- Joins an arm, an upright post and two level ties at a top corner of a drone's frame. One shape must serve all four corners.
- Datum: where the arm's and post's axes cross; u outward along the arm, v across, w up.
- Arm: 41.3 tube, slid through from one end and gripped without being drilled.
- Post: 20.64 tube from below, its top at w −32, with a 4 mm cross hole along v at w −46.
- Ties: 8 mm thick tongues centred at w 0, held by M6 screws from above at u −25, v ±43.3.
- Load: about 0.8 kN between arm and post; 0.25 kN along a tie; engine vibration.
- Outdoors. 240 a year.

The ties' screws lie symmetrically about the arm, so one symmetrical body fits every corner. It is a 50 mm ring round the arm, bored 41.45, with a 27 mm wide keel below.

The keel holds a 21 mm socket, 32 deep, with 3 mm walls. The post is bonded there and pinned. Over 2,070 mm² of bond, 0.8 kN is only 0.4 MPa, and the pin is there if the bond fails.

Two ears, 12 thick, lie with their tops at w −4, so the tongues sit level with the arm's axis.

The inner end is a separate clamp ring with a 3.2 slit and an M4 screw. Above the keel it is cut free from the body, so it can close on the arm without bending the rest. One side of its lug is milled flat, so the screw's head bears square.

At 240 a year it is milled from 6061, from both ends and from the top, and its socket is bored from below. Inside radii of 8.2 admit a 16 mm cutter, stiff enough for the deep profile.

CAD program (FreeCAD, mm):

```python
"""Corner node. From the brief's datum, X is v (across the arm), Y is w (up) and Z is u (outward along the arm)."""

import FreeCAD as App
import Part
from FreeCAD import Vector
from math import cos, radians, sin, sqrt, tan

ARM_BORE = 41.45
SOCKET_D = 21  # leaves a bond line of 0.18 round the post
LEAD_IN = 0.5
SLIT = 3.2
LARGE_R = 8.2
PIN_D = 4
CLEAR = {2: 2.4, 3: 3.4, 4: 4.5, 5: 5.5, 6: 6.6}
PITCH = {2: 0.4, 3: 0.5, 4: 0.7, 5: 0.8, 6: 1, 8: 1.25, 10: 1.5, 12: 1.75}
CORE = {2: 1.6, 3: 2.5, 4: 3.3, 5: 4.2, 6: 5, 8: 6.8, 10: 8.5, 12: 10.2}
RING_D = 50
EAR_REACH, EAR_L, EAR_T, EAR_EDGE = 50, 20, 12, 9  # a tube end's bolt lies EAR_REACH from the post
EAR_U, EAR_V = -EAR_REACH * cos(radians(60)), EAR_REACH * sin(radians(60))
NODE_OUT, NODE_IN, NODE_CLAMP_T, NODE_W, NODE_DROP, NODE_FLOOR = 14, -85, 12, 27, 64, -27
NODE_SOCKET, NODE_PIN_W = 32, -46
NODE_SEAT = 25  # the lug is milled flat down to here, so that the clamp screw's head bears square
LUG_W, LUG_TOP, LUG_BOLT = 20, 35, 28  # the lugs beside a slit on top of a ring
TONGUE_T = 8


def pad(xs, ys, zs):
    """A block between two x, two y and two z."""
    return Part.makeBox(xs[1] - xs[0], ys[1] - ys[0], zs[1] - zs[0], Vector(xs[0], ys[0], zs[0]))


def both(size):
    return (-size, size)


def turned(points):
    """A solid turned about Z from its half profile, given as (radius, z)."""
    outline = [Vector(x, 0, z) for x, z in points]
    half = Part.Face(Part.makePolygon(outline + outline[:1]))
    return half.revolve(Vector(0, 0, 0), Vector(0, 0, 1), 360)


def arc(centre, start, end):
    """The shorter arc from start to end."""
    middle = (start - centre) + (end - centre)
    middle.normalize()
    return Part.Arc(start, centre + middle * (start - centre).Length, end).toShape()


def raise_from(face, z0, z1):
    return face.translated(Vector(0, 0, z0)).extrude(Vector(0, 0, z1 - z0))


def bore(at, along, d, depth, tap=0, tap_depth=0, countersink=0):
    """A hole with its drill's point; a thread is drawn at its major diameter."""
    r, point = d / 2, d / 2 / tan(radians(59))
    wall = [(tap / 2, -0.01), (tap / 2, tap_depth), (r, tap_depth)] if tap else [(r, -0.01)]
    if countersink:
        wall = [(countersink / 2, -0.01), (r, countersink / 2 - r)]
    hole = turned([(0, -0.01), *wall, (r, depth), (0, depth + point)])
    place = App.Placement(Vector(*at), App.Rotation(Vector(0, 0, 1), Vector(*along)))
    return hole.transformed(place.toMatrix())


def tapped_through(where, along, size, depth):
    return bore(where, along, CORE[size], round(depth + 4 * PITCH[size], 1), size, round(depth + 2.2 * PITCH[size], 1))


def seat(d, z0, z1):
    """A through bore with a lead-in at each end."""
    r = d / 2
    return turned([(0, z0), (r + LEAD_IN, z0), (r, z0 + LEAD_IN), (r, z1 - LEAD_IN), (r + LEAD_IN, z1), (0, z1)])


def ring_plan(keel_w, keel_drop, ears=False, lugs=False):
    """A ring round an arm with a keel below; ears for tube ends at its sides, or lugs for a slit on top."""
    middle = Vector(0, 0, 0)
    ring = RING_D / 2
    span = ring + LARGE_R  # from the ring's centre to a fillet's centre
    k = ring / span

    # the right half, clockwise from the top
    half = []
    start = Vector(0, ring, 0)
    if lugs:
        x = LUG_W / 2 + LARGE_R
        c = Vector(x, sqrt(span**2 - x**2), 0)
        side = Vector(LUG_W / 2, c.y, 0)
        start = c * k
        half += Part.makePolygon([Vector(0, LUG_TOP, 0), Vector(LUG_W / 2, LUG_TOP, 0), side]).Edges
        half.append(arc(c, side, start))
    if ears:
        top, bottom, end = -TONGUE_T / 2, -TONGUE_T / 2 - EAR_T, EAR_V + EAR_EDGE
        upper = Vector(sqrt(span**2 - (top + LARGE_R) ** 2), top + LARGE_R, 0)
        lower = Vector(sqrt(span**2 - (bottom - LARGE_R) ** 2), bottom - LARGE_R, 0)
        on_top, on_bottom = Vector(upper.x, top, 0), Vector(lower.x, bottom, 0)
        half += [arc(middle, start, upper * k), arc(upper, upper * k, on_top)]
        half += Part.makePolygon([on_top, Vector(end, top, 0), Vector(end, bottom, 0), on_bottom]).Edges
        start = lower * k
        half.append(arc(lower, on_bottom, start))
    x = keel_w / 2 + LARGE_R
    c = Vector(x, -sqrt(span**2 - x**2), 0)
    side = Vector(keel_w / 2, c.y, 0)
    half += [arc(middle, start, c * k), arc(c, c * k, side)]
    half += Part.makePolygon([side, Vector(keel_w / 2, keel_drop, 0), Vector(0, keel_drop, 0)]).Edges

    other_half = [e.mirror(middle, Vector(1, 0, 0)) for e in reversed(half)]
    return Part.Face(Part.Wire(half + other_half))


def slit_screw(z, half_width, y, size):
    """Clearance through the near lug and a thread in the far one."""
    return [
        bore((half_width, y, z), (-1, 0, 0), CLEAR[size], half_width - SLIT / 2 + 0.5),
        tapped_through((-SLIT / 2, y, z), (-1, 0, 0), size, half_width - SLIT / 2),
    ]


def ear_holes(z):
    return [tapped_through((x, -TONGUE_T / 2, z), (0, -1, 0), 6, EAR_T) for x in both(EAR_V)]


NODE_EARS = (EAR_U - EAR_L / 2, EAR_U + EAR_L / 2)
NODE_GAP = (NODE_IN + NODE_CLAMP_T, NODE_EARS[0])
NODE_HOLES = [
    bore((0, -NODE_DROP, 0), (0, 1, 0), SOCKET_D, NODE_SOCKET, countersink=SOCKET_D + 1),
    bore((NODE_W / 2, NODE_PIN_W, 0), (-1, 0, 0), PIN_D, NODE_W + 1),
]
NODE_HOLES += ear_holes(EAR_U) + slit_screw(NODE_IN + NODE_CLAMP_T / 2, LUG_W / 2, LUG_BOLT + 1, 4)

node = raise_from(ring_plan(NODE_W, -NODE_DROP, lugs=True), NODE_IN, NODE_EARS[0])
node = node.fuse(raise_from(ring_plan(NODE_W, -NODE_DROP, ears=True), *NODE_EARS))
node = node.fuse(raise_from(ring_plan(NODE_W, -NODE_DROP), NODE_EARS[1], NODE_OUT)).removeSplitter()
node = node.cut(pad(both(RING_D), (NODE_FLOOR, LUG_TOP), NODE_GAP))
node = node.cut(pad((LUG_W / 2, RING_D), (NODE_SEAT, LUG_TOP), (NODE_IN, NODE_GAP[0])))
node = node.cut(seat(ARM_BORE, NODE_IN, NODE_OUT))
node = node.cut(pad(both(SLIT / 2), (0, LUG_TOP + 1), (NODE_IN, NODE_IN + NODE_CLAMP_T + 1)))
for hole in NODE_HOLES:
    node = node.cut(hole)

result = node.removeSplitter()
Part.show(result)
```
